The latch lever at the front of our starter unit locks it onto the bus or off it, and people need to read which way is which. We want a small plate for that legend, on the upright steel tab behind the lever.

The tab is 94 mm wide. Its front face is flat for 22.5 mm, from the top of its bend to its upper edge, and its two upper corners have a radius of 12. The lever's finger piece sweeps past at least 12 mm in front of the tab. Nothing loads the plate except hands and cleaning cloths. It lives indoors at up to 40 °C, 3,000 a year. Nothing may stick out past the tab's outline.

This is a flat label, so it only has to carry the legend, stay put and keep inside the tab. I take 0.5 mm aluminium 1050-H14, laser cut and painted white as a ground for the lettering. It is glued on, so the tab needs no holes.

At 89 × 18 mm it fills most of the flat face. It starts 1 mm above the bend, because a plate that ran onto the curve would lift at its lower edge. It sits 1.5 mm right of the tab's middle, which leaves 1 mm at the right and 4 mm at the left.

The lower corners have a radius of 3 mm. The upper ones need 9 mm: with 3 mm there, the right corner would stick out past the tab's own 12 mm rounding.

CAD program (FreeCAD, mm):

```python
"""Legend plate."""

import FreeCAD as App
import Part
from FreeCAD import Vector

LEGEND_PLATE = (89, 18)
LEGEND_CORNERS = (3, 9)
LABEL_T = 0.5

length, width = LEGEND_PLATE
plate = Part.makeBox(length, width, LABEL_T, Vector(-length / 2, -width / 2, 0))

for y, r in zip((-width / 2, width / 2), LEGEND_CORNERS):
    corners = [
        e for e in plate.Edges
        if e.BoundBox.ZLength > LABEL_T / 2 and abs(e.CenterOfMass.y - y) < 0.001
    ]
    plate = plate.makeFillet(r, corners)

result = plate
Part.show(result)
```
